- Closes the rear of a patrol robot's aluminium shell, and carries what people use from behind.
- Datum: the robot's middle at ground level; x forward, z up.
- It meets the 2 mm deck at x -458, z 580, over y ±335. It meets the 2 mm side panels along a line from the deck's corner through (-450, ±357, 488), (-516, ±300, 452) and (-516, ±345, 452) to (-506, ±332, 415).
- A drawer slides out rearward below it; the drawer's top edge is at z 412.
- The rear bumper starts at x -592.
- To be carried: stop and reset buttons for 22.5 mm holes at y ±250, z 492; ultrasonic sensors at y ±165, z 490; a loudspeaker of 56 mm at y 0, z 494; a camera at y 0, z 558. The sensors and the camera sit in bezels, the loudspeaker behind a grille. Each is held by two 2.9 mm tapping screws from inside, level with its middle and to either side of it: 26 mm for an ultrasonic sensor, 19 mm for the camera, 42 mm for the loudspeaker.
- Load: a 200 N push, or a struck button.
- Rain and sun; painted in view. 60 needed yearly.

Everything people use should sit on one flat face, so I run a single plane from the deck's edge down to z 452, leaning 24 degrees off upright. All the buttons, sensors and the loudspeaker fit on it.

The sheet is 2 mm 5052, like the panels it is welded to, laser cut and folded. Three bends complete it: a triangle at each side, which turns the rear face into the flank, and a strip along the bottom that tucks forward. The strip also stiffens the free lower edge. It ends at z 415, so the drawer passes with 3 mm to spare.

The loudspeaker's hole is 50 mm, which leaves a rim for its 56 mm frame to seat on. The camera's lead hole is 18 mm, enough for a network plug; the ultrasonic sensors' are 9 mm.

CAD program (CadQuery, mm):

```python
"""Shell tail."""

import math
import cadquery as cq

BOTH = (1, -1)
SEAM = 0.2  # root gap of a welded seam
EDGE_BREAK, RELIEF_L = 0.3, 8  # cut edges that a hand meets are broken; the short ones of a bend's relief stay square

SHELL_T, DECK_Z = 2, 580
WAIST_Y, WAIST_Z, HEM_Y, HEM_Z = 365, 510, 345, 452


def skirt(x, z):
    """A point of the lower flank, which leans in from the waist."""
    return (x, WAIST_Y - (WAIST_Z - z) * (WAIST_Y - HEM_Y) / (WAIST_Z - HEM_Z), z)


DECK_REAR, DECK_SHOULDER = (-458, 335, DECK_Z), (222, 335, DECK_Z)
WAIST_REAR = skirt(-183, WAIST_Z)
HIP, FIN, FIN_END = skirt(-450, 488), skirt(-516, HEM_Z), skirt(-506, 415)
TAIL = (FIN[0], 300, HEM_Z)
SHELL_INSIDE = (0, 0, 470)
SONAR_SCREW_X = 26
CAMERA_SCREW_X = 19
SENSOR_LEAD_HOLE = 9
TAPPING_HOLE = 3.4
CAMERA_LEAD_HOLE = 18  # passes an RJ45 plug and the converter in the lead
SPEAKER_D = 56
SPEAKER_SCREW_X = 42
STOP_HOLE = 22.5  # IEC 60947-5-1 mounting hole


def edges_of(points):
    return list(zip(points, [*points[1:], points[0]]))


def normal_of(points):
    return sum((a.cross(b) for a, b in edges_of(points)), cq.Vector()).normalized()


def in_line(first, second):
    """Whether two edges lie on one line and overlap."""
    a, b = first
    way = (b - a).normalized()
    start, end = sorted((p - a).dot(way) for p in second)
    return all((p - a).cross(way).Length < 0.001 for p in second) and min(end, (b - a).Length) - max(start, 0) > 1


def outward(facet):
    """The corners of a facet, counterclockwise as seen from outside; the first edge stays first."""
    points = [cq.Vector(*p) for p in facet]
    if normal_of(points).dot(points[0] - cq.Vector(*SHELL_INSIDE)) > 0:
        return points
    return [points[1], points[0], *points[:1:-1]]


def other_side(*points):
    return [(x, -y, z) for x, y, z in points]


def across(near, far):
    """The facet between two edges that run across the robot."""
    return [near, *other_side(near, far), far]


# the base facet, then the flanges, each bent about its first edge
TAIL_FACETS = [across(DECK_REAR, TAIL), across(FIN, FIN_END), [DECK_REAR, TAIL, HIP], other_side(DECK_REAR, TAIL, HIP)]
FLANK_FACETS = [[DECK_REAR, WAIST_REAR, HIP], [HIP, FIN, FIN_END], [HIP, FIN, TAIL]]
BOTH_FLANKS = FLANK_FACETS + [other_side(*facet) for facet in FLANK_FACETS]

facets = [outward(facet) for facet in TAIL_FACETS]
beside = [outward(facet) for facet in BOTH_FLANKS + [across(DECK_REAR, DECK_SHOULDER)]]


def setback(i, k):
    """How far edge k of facet i stays back from the corner, for a bend or for a weld."""
    (a, b), n = edges_of(facets[i])[k], normal_of(facets[i])
    for j, other in enumerate(facets + beside):
        if j != i and any(in_line((a, b), edge) for edge in edges_of(other)):
            m = normal_of(other)
            half = math.tan(n.getAngle(m) / 2)
            if j < len(facets):
                return 2 * SHELL_T * half
            convex = n.cross(m).dot(b - a) > 0
            return (SHELL_T * half if convex else 0) + SEAM / 4
    return 0


def flat_of(i):
    """The outer corners of the flat part of facet i."""
    face, n = facets[i], normal_of(facets[i])
    inward = [(n.cross(b - a).normalized(), setback(i, k)) for k, (a, b) in enumerate(edges_of(face))]
    flat = []
    for p, (m, s), (w, u) in zip(face, inward[-1:] + inward, inward):
        c = m.dot(w)
        flat.append(p + (m * (s - c * u) + w * (u - c * s)) * (1 / (1 - c**2)))
    return flat


def plate(flat):
    return cq.Solid.extrudeLinear(cq.Wire.makePolygon(flat, close=True), [], normal_of(flat) * -SHELL_T)


def bend(base, k, flange):
    """The bend from edge k of the base to the first edge of a flange."""
    (a, b), n = edges_of(base)[k], normal_of(base)
    way = (b - a).normalized()
    start, end = sorted((p - a).dot(way) for p in flange[:2])
    p, q = a + way * max(start, 0), a + way * min(end, (b - a).Length)
    section = cq.Wire.makePolygon([p, q, q - n * SHELL_T, p - n * SHELL_T], close=True)
    centre = p - n * (2 * SHELL_T)
    return cq.Solid.revolve(section, [], math.degrees(n.getAngle(normal_of(flange))), centre, centre + way)


base = flat_of(0)
sheet = cq.Workplane(obj=plate(base))
for i in range(1, len(facets)):
    flange = flat_of(i)
    k = next(k for k, edge in enumerate(edges_of(facets[0])) if in_line(edge, facets[i][:2]))
    sheet = sheet.union(cq.Workplane(obj=bend(base, k, flange))).union(cq.Workplane(obj=plate(flange)))

TAIL_PLANE = cq.Plane(
    origin=(DECK_REAR[0], 0, DECK_Z),
    xDir=(0, -1, 0),
    normal=(TAIL[2] - DECK_Z, 0, DECK_REAR[0] - TAIL[0]),
)


def on_tail(z, y=0):
    """A point of the tail's slope, in its own plane."""
    return (-y, (z - DECK_Z) * math.hypot(DECK_REAR[0] - TAIL[0], DECK_Z - TAIL[2]) / (DECK_Z - TAIL[2]))


END_SONARS = [on_tail(490, s * 165) for s in BOTH]
CAMERA = on_tail(558)
SPEAKER = on_tail(494)
BUTTONS = [on_tail(492, s * 250) for s in BOTH]


def bezel_screws(places, x):
    return [(px + s * x, py) for px, py in places for s in BOTH]


def holes(places, d):
    return cq.Workplane(TAIL_PLANE).pushPoints(places).circle(d / 2).extrude(-(SHELL_T + 1))


# for the leads and the bezels' screws
sheet = (
    sheet.cut(holes(END_SONARS, SENSOR_LEAD_HOLE))
    .cut(holes([CAMERA], CAMERA_LEAD_HOLE))
    .cut(holes(bezel_screws(END_SONARS, SONAR_SCREW_X) + bezel_screws([CAMERA], CAMERA_SCREW_X), TAPPING_HOLE))
    .cut(holes(bezel_screws([SPEAKER], SPEAKER_SCREW_X), TAPPING_HOLE))
    .cut(holes([SPEAKER], SPEAKER_D - 6))
    .cut(holes(BUTTONS, STOP_HOLE))
)

# The outline is broken outside, and the hem on both sides; the inner edges of the shell's seams stay square, and meet.
normals = [normal_of(facet) for facet in facets]
bend_lines = sheet.faces("%CYLINDER").edges("%LINE").vals()

result = (
    sheet.faces("%PLANE")
    .filter(lambda f: f.Center().z < FIN_END[2] + 1 or any(f.normalAt().dot(n) > 0.999 for n in normals))
    .edges("%LINE")
    .filter(lambda e: e.Length() > RELIEF_L and not any(e.isSame(line) for line in bend_lines))
    .chamfer(EDGE_BREAK)
)
```
